- Holds a keeper plate over the rim of a glue pail, so that the pail stays down when a press plate is pulled out of it.
- Datum: the top of the steel base on which the pail stands, and the line along which the pail slides in.
- Pail: rim 256 mm across, its top 155 mm above the base. It must slide freely under the keeper.
- Post axis: 140 mm to the side of the pail's centre line.
- Below: an M6 countersunk screw reaches 13 mm above the base.
- Above: a 6 mm keeper plate; its M6 screw reaches 14 mm down into the post.
- Load: four posts share 1.5 kN upwards, which acts about 18 mm inside their axes.
- 480 a year, splashed with epoxy.

At 480 a year this should be a piece of bar with as little work on it as possible. It is 20 mm round 6061, faced to 156 mm, tapped at both ends and anodised.

The length leaves the pail's rim 1 mm under the keeper: enough to slide, and little lift before the keeper holds.

The diameter is close to what the pail allows. The post's face is 130 mm from the centre line and the rim reaches 128, so 2 mm are left. A wide end also resists tilting: each post takes 377 N, 18 mm off its axis, or 6.8 N m. That bends it to about 9 MPa, with 1 MPa of pull on top.

Both threads are M6, 16 mm deep, with core holes to 18. The screws engage 13 and 14 mm, more than two diameters, which suits aluminium.

The model, in CadQuery:

```python
"""Keeper post."""

import cadquery as cq

PITCH = {6: 1}

PAIL_H = 155
KEEPER_POST_D = 20
KEEPER_THREAD = 16
KEEPER_Z = PAIL_H + 1


def tap(body, face, d, depth):
    """A blind thread, with its core hole two pitches deeper."""
    return (
        body.faces(face)
        .workplane(origin=(0, 0, 0))
        .cboreHole(d - PITCH[d], d, depth, depth + 2 * PITCH[d])
    )


post = cq.Workplane("XY").circle(KEEPER_POST_D / 2).extrude(KEEPER_Z)
post = tap(post, ">Z", 6, KEEPER_THREAD)
post = tap(post, "<Z", 6, KEEPER_THREAD)

result = post
```
